Every disposable needle unit is closed at the back by this piece, which screws by hand into a pen's grip with a Tr 8 x 1.5 internal thread opened to 7.2 mm at its crests, cut for 5.5 mm behind its front face; from 8 mm behind that face the bore is a plain 7.2 mm. From that face, a clear shell sits 2.7 mm ahead, 11 mm outside and 8.7 to 8.8 mm inside; a needle rod up to 2 mm thick, with a flat 0.6 mm off its axis, slides through without turning; and a moving skirt with a 4.9 to 5.1 mm bore has its rear edge 6.75 to 12 mm ahead and its inner end wall at least 13.25 mm ahead. A soft seal has a 3.4 mm sleeve reaching 2 mm ahead and a 5.2 mm flange lying 2 to 3.4 mm behind, pressed forward by a 4.3 mm coil spring of up to 1.5 N; serum must be kept from the grip, sterilising is at 60 °C, and 2,000 are made yearly.

One PC moulding does the screwing, guiding and sealing, with the thread moulded in.

A tube reaches 12.9 mm ahead into the skirt, so the two overlap by at least 0.9 mm even when the skirt is farthest forward. It is 4.3 to 4.5 mm thick and runs clear of the skirt. A D-shaped hole, 2.5 mm long at its front, stops the rod turning.

The seal's flange is squeezed into a 4.8 mm bore and rests on a step, and the spring holds it there. The recess ahead is 3.8 to 3.9 mm wide, so the seal's sleeve stays free.

Behind the 8 mm thread, 5 mm long, a 6.9 mm pilot enters the plain bore with 0.15 mm of play all round and keeps the unit from tilting; the thread, with 0.1 mm, centres it. About 1 mm of wall remains under the thread. An 8.45 to 8.6 mm spigot takes the shell with glue. The 11.1 mm flange has 30 slanting grooves, 0.2 mm deep, for the fingers.

The part in FreeCAD (millimetres):

```python
"""Cartridge base.

x runs backward from the flange's front face, which lies 2.7 mm ahead of the grip's front face.
BASE_X, GRIP_X, BAFFLE_X and SEAL_X are counted from the shell's front rim.
"""

from math import radians, sqrt, tan
import FreeCAD as App
import Part
from FreeCAD import Vector

EDGE = 0.2
INSIDE_R = 0.3
PLAY = 0.1
FIT = 0.05
BASE_X = 20.8
GRIP_X = 23.5
DEPTH_STEP = 0.25
CLICK = 30
LEAD = DEPTH_STEP * 360 / CLICK
STARTS = 2
ROD_D = 2
ROD_FLAT = 0.6
BAFFLE_X = 10.6
BAFFLE_GUIDE = 2.5
SPIGOT_L = 3
SEAL_X = 21.5
SEAL_D = 4.8
SEAL_SLEEVE = 4
SEAL_ROOM = 3.8
TIP_THREAD, TIP_THREAD_L, TIP_NECK_L, TIP_GROOVE, TIP_ROOT, PILOT_D = 8, 5, 9.3, 0.7, 7, 6.9  # a moulded Tr 8 x 1.5 with a pilot behind it
FLANGE_L = GRIP_X - BASE_X
FLANGE_D = 11.1
SEAL_SEAT = SEAL_X + SEAL_SLEEVE - BASE_X
KNURLS, KNURL_ANGLE, KNURL_DEEP = 30, 40, 0.2
BASE_FRONT = [(BAFFLE_X - BASE_X, 0), (BAFFLE_X - BASE_X, 4.3), (-0.5, 4.5), (-0.5, 6.3), (-SPIGOT_L, 6.4),
              (-SPIGOT_L, 8.45), (0, 8.6), (0, FLANGE_D - PLAY), (FLANGE_L, FLANGE_D), (FLANGE_L, 0)]
BASE_NECK = [(0, 0), (0, TIP_THREAD), (TIP_THREAD_L - 0.5, TIP_THREAD), (TIP_THREAD_L, PILOT_D), (TIP_NECK_L, PILOT_D), (TIP_NECK_L, 0)]
BASE_BORE = [(BAFFLE_X - BASE_X, 0), (BAFFLE_X - BASE_X, ROD_D + 2 * PLAY), (SEAL_X - BASE_X - 0.3, ROD_D + 4 * PLAY), (SEAL_X - BASE_X - 0.3, SEAL_ROOM),
             (SEAL_SEAT, SEAL_ROOM + PLAY), (SEAL_SEAT, SEAL_D), (FLANGE_L + TIP_NECK_L, SEAL_D + 0.15), (FLANGE_L + TIP_NECK_L, 0)]
PITCH = LEAD / STARTS
FLANK = 15

ORIGIN = Vector(0, 0, 0)
X_AXIS = Vector(1, 0, 0)
Y_AXIS = Vector(0, 1, 0)
Z_AXIS = Vector(0, 0, 1)


def polygon_face(points):
    return Part.Face(Part.makePolygon(points + points[:1]))


def turned(corners):
    return polygon_face([Vector(x, d / 2, 0) for x, d in corners]).revolve(ORIGIN, X_AXIS, 360)


def rims(solid, corners):
    """The circular edges that the given corners of the section leave on a turned solid."""
    points = [Vector(x, d / 2, 0) for x, d in corners]
    return [
        edge
        for edge in solid.Edges
        if len(edge.Vertexes) == 1
        and any(edge.Vertexes[0].Point.distanceToPoint(p) < 1e-5 for p in points)
    ]


def thread_grooves(crest, root, first, count, pitch, tip):
    """Turns of a trapezoidal groove about x, one pitch apart."""
    deep = (root - crest) / 2 * 1.2
    wide = tip / 2 + abs(deep) * tan(radians(FLANK))
    helix = Part.Wire(Part.makeHelix(pitch, pitch, root / 2))
    profile = Part.makePolygon([
        Vector(root / 2, 0, -tip / 2),
        Vector(root / 2 - deep, 0, -wide),
        Vector(root / 2 - deep, 0, wide),
        Vector(root / 2, 0, tip / 2),
        Vector(root / 2, 0, -tip / 2),
    ])
    turn = helix.makePipeShell([profile], True, True).rotated(ORIGIN, Y_AXIS, 90)
    return [turn.translated(Vector(first + k * pitch, 0, 0)) for k in range(count)]


def mark(start, end, angle=60):
    """An engraved line along x: a vee with its root on z = 0."""
    half = tan(radians(angle / 2))
    vee = polygon_face([Vector(start, 0, 0), Vector(start, half, 1), Vector(start, -half, 1)])
    return vee.extrude(Vector(end - start, 0, 0))


neck = turned(BASE_NECK)
neck = neck.makeChamfer(EDGE, rims(neck, BASE_NECK[4:5]))
front = turned(BASE_FRONT)
front = front.makeFillet(INSIDE_R, rims(front, BASE_FRONT[2:4]))
bore = turned(BASE_BORE)
bore = bore.makeFillet(INSIDE_R, rims(bore, BASE_BORE[3:4]))

part = neck.translated(Vector(FLANGE_L, 0, 0))
for groove in thread_grooves(TIP_THREAD, TIP_ROOT, FLANGE_L - PITCH / 2 - PLAY, 5, PITCH, TIP_GROOVE):
    part = part.cut(groove)
part = part.fuse(front)

rod_r = ROD_D / 2 + FIT
flat = ROD_FLAT + FIT
half_flat = sqrt(rod_r**2 - flat**2)
guide_x = BAFFLE_X - BASE_X
left = Vector(guide_x, -half_flat, flat)
right = Vector(guide_x, half_flat, flat)
rod_outline = Part.Wire([
    Part.Arc(left, Vector(guide_x, 0, -rod_r), right).toShape(),
    Part.LineSegment(right, left).toShape(),
])
rod_hole = Part.Face(rod_outline).extrude(Vector(BAFFLE_GUIDE, 0, 0))
guide = Part.makeCylinder(ROD_D / 2 + 3 * PLAY, BAFFLE_GUIDE, Vector(guide_x, 0, 0), X_AXIS).cut(rod_hole)

# the guide stays standing in the bore
part = part.cut(bore.cut(guide))

knurl = (
    mark(-FLANGE_L, FLANGE_L, 100)
    .rotated(ORIGIN, Z_AXIS, -KNURL_ANGLE)
    .translated(Vector(FLANGE_L / 2, 0, FLANGE_D / 2 - KNURL_DEEP))
)
for k in range(KNURLS):
    part = part.cut(knurl.rotated(ORIGIN, X_AXIS, k * 360 / KNURLS))

result = part
Part.show(result)
```
